Design the control panel for a hotplate stirrer's front, which slopes 23°. Datum: middle of the panel's rear edge, on the finished face; u right, v upslope, w outward (mm).

- Housing deck: w−14, 140 wide, front edge v−58 at the sides, bowed to −71. Ø3.4 holes at (±62.5,−7.5/−49). A 1.5 thick foam gasket lies on it.
- Film and backing, 0.5 together, finish at w0.
- Display board: front w−9.85; holes (±48,−9.5), (−24,−43.5), (48,−46).
- Window: 68.5×24.5×1.5 pane, 64.5×20.5 visible, centre (−28.3,−26.5).
- Lit keys: Ø13 at (−35.5,−51.6), (−12.5,−51.6).
- Encoder (45,−28.4): Ø7 bush up to w1.65. The knob's hub comes down to w3.5.
- Cover opening: 141 wide; space beneath it to u±77.
- Water entering the side seams must miss a mains rocker below, whose front is 32 ahead of the datum, measured level.
- Pushes reach 6 N; spills include ethanol. Yearly need: 8,000.

Water can arrive at the edges, the encoder and the side seams, and each gets its own barrier. The panel is injection moulded in flame-retardant PC-ABS, with a 2.5 mm face.

Four screw bosses stand directly on the deck at w−14, while the sealing walls stop at w−13. Tightening therefore squeezes the 1.5 mm gasket to 1 mm. At the front the sealing wall sits behind a bowed lip, whose 3 to 4 mm overhang lets drips fall clear.

The encoder's bush passes a Ø7.6 hole inside a collar that rises to w2.5. Water on the film must climb 2.5 mm to enter, and the pressed knob still clears the collar by 1 mm.

A gutter 3 mm deep runs under each side seam. The slope drains it forward, and it ends about 11 mm beyond the rocker.

The window lies flush on a ledge 2.2 mm wide. All screw holes are blind, so none pierces the face.

The model, in build123d:

```python
"""Panel."""

from math import radians, tan
from build123d import *

PANEL_HALF_W, PANEL_SIDE_V, PANEL_NOSE_V, PANEL_DEPTH, PANEL_WALL = 70, -62.2, -74, 13, 2.5
FILM_T = 0.25
BACKING_T = 0.25
DECK_W = -14
SEAL_WALL = 5
FACE_W = -FILM_T - BACKING_T
GUTTER, GUTTER_V, GUTTER_H, GUTTER_WALL = (4.6, 50), -27, 4.5, 1.5  # under the seams beside the panel
WINDOW_AT, WINDOW, PANE, PANE_T = (-28.3, -26.5), (64.5, 20.5), (68.5, 24.5), 1.5
KEYS = [(-35.5, -51.6), (-12.5, -51.6)]
KEY_D = 13
KEY_RISE = 0.4
KNOB_AT = (45, -28.4)
KNOB_HOLE, KNOB_COLLAR_D, KNOB_COLLAR_W = 7.6, 10.6, 2.5  # keeps spills from the encoder
PANEL_SCREWS = [(u, v) for v in (-7.5, -49) for u in (-62.5, 62.5)]
PILOT, BOSS_D = 2.4, 6.4  # for 2.9 tapping screws
SWITCH_H = 10
DISPLAY_BOARD_W = KEY_RISE - FILM_T - SWITCH_H
DISPLAY_SCREWS = [(-48, -9.5), (48, -9.5), (-24, -43.5), (48, -46)]
UP = (Align.CENTER, Align.CENTER, Align.MIN)


def peg(places, d, z0, z1, draft=1.0):
    """Round bosses or core pins, d across at z0, widening toward z1."""
    with BuildPart() as pegs:
        with Locations(*[Pos(x, y, z0) * Rot(0, 180 * (z1 < z0), 0) for x, y in places]):
            Cone(d / 2, d / 2 + abs(z1 - z0) * tan(radians(draft)), abs(z1 - z0), align=UP)
    return pegs.part


def pad(at, size, r, z0, z1, draft=1.0):
    """A rib, pad or window with round corners, of this size at z0, widening toward z1."""
    grow = abs(z1 - z0) * tan(radians(draft))
    with BuildPart() as block:
        with BuildSketch(Plane((*at, z1), x_dir=(1, 0, 0), z_dir=(0, 0, z0 - z1))):
            RectangleRounded(size[0] + 2 * grow, size[1] + 2 * grow, r + grow)
        extrude(amount=abs(z1 - z0), taper=draft)
    return block.part


def bowed(half_w, rear, corner, nose, inset=0, r=0):
    """An outline with straight sides and rear and a bowed front."""
    with BuildSketch() as outline:
        with BuildLine():
            Polyline((half_w, corner), (half_w, rear), (-half_w, rear), (-half_w, corner))
            ThreePointArc((-half_w, corner), (0, nose), (half_w, corner))
        make_face()
        if inset:
            offset(amount=-inset, kind=Kind.INTERSECTION)
        if r:
            fillet(outline.vertices(), r)
    return outline.sketch


def panel_plan(inset, r, setback=0):
    return bowed(PANEL_HALF_W, 0, PANEL_SIDE_V + setback, PANEL_NOSE_V + setback, inset, r)


under = FACE_W - PANEL_WALL
with BuildPart() as panel:
    extrude(Plane.XY.offset(-PANEL_DEPTH) * panel_plan(-0.2, 1.2), PANEL_DEPTH + FACE_W, taper=1)
    inside = bowed(PANEL_HALF_W - 0.6, 0, PANEL_SIDE_V, PANEL_NOSE_V, PANEL_WALL - 0.2, 1.2)  # thicker sides reach over the housing's edge
    extrude(Plane.XY.offset(-PANEL_DEPTH) * inside, PANEL_DEPTH + under, taper=1, mode=Mode.SUBTRACT)
    fillet(panel.edges().filter_by_position(Axis.Z, under - 0.1, under + 0.1), 0.8)
    with BuildSketch(Plane.XY.offset(under)):  # sealing wall behind the lip
        add(bowed(PANEL_HALF_W - 1, 0, PANEL_SIDE_V + SEAL_WALL, PANEL_NOSE_V + SEAL_WALL))
        add(bowed(PANEL_HALF_W - 1, 0, PANEL_SIDE_V + SEAL_WALL + 1.9, PANEL_NOSE_V + SEAL_WALL + 1.9), mode=Mode.SUBTRACT)
    extrude(amount=-PANEL_DEPTH - under, taper=1)
    for s in (-1, 1):  # gutters lead what enters the seams forward, past the rocker
        u, rim = s * (PANEL_HALF_W + GUTTER[0] / 2), GUTTER_H - PANEL_DEPTH
        trough = pad((u, GUTTER_V), (GUTTER[0] + 2 * GUTTER_WALL, GUTTER[1]), 0.6, rim, -PANEL_DEPTH)
        add(trough - pad((u, GUTTER_V - GUTTER_WALL), GUTTER, 0.6, GUTTER_WALL - PANEL_DEPTH, rim, 2))
    for places, end in ((PANEL_SCREWS, DECK_W), (DISPLAY_SCREWS, DISPLAY_BOARD_W)):
        add(peg(places, BOSS_D - 0.6, end, under, 1))
        add(peg(places, PILOT - 0.1, under + 0.8, end, 0.6), mode=Mode.SUBTRACT)
    with BuildSketch(Plane.XY.offset(FACE_W)):
        with Locations(WINDOW_AT):
            RectangleRounded(PANE[0] + 0.4, PANE[1] + 0.4, 1.2)
    extrude(amount=-PANE_T, mode=Mode.SUBTRACT)
    with BuildSketch(Plane.XY.offset(FACE_W)):
        with Locations(WINDOW_AT):
            RectangleRounded(*WINDOW, 0.5)
        with Locations(*KEYS):
            Circle(KEY_D / 2)
        with Locations(KNOB_AT):
            Circle(KNOB_HOLE / 2)
    extrude(amount=-PANEL_WALL, mode=Mode.SUBTRACT)
    add(peg([KNOB_AT], KNOB_COLLAR_D, KNOB_COLLAR_W, FACE_W) - peg([KNOB_AT], KNOB_HOLE, FACE_W, KNOB_COLLAR_W))

result = panel.part
```
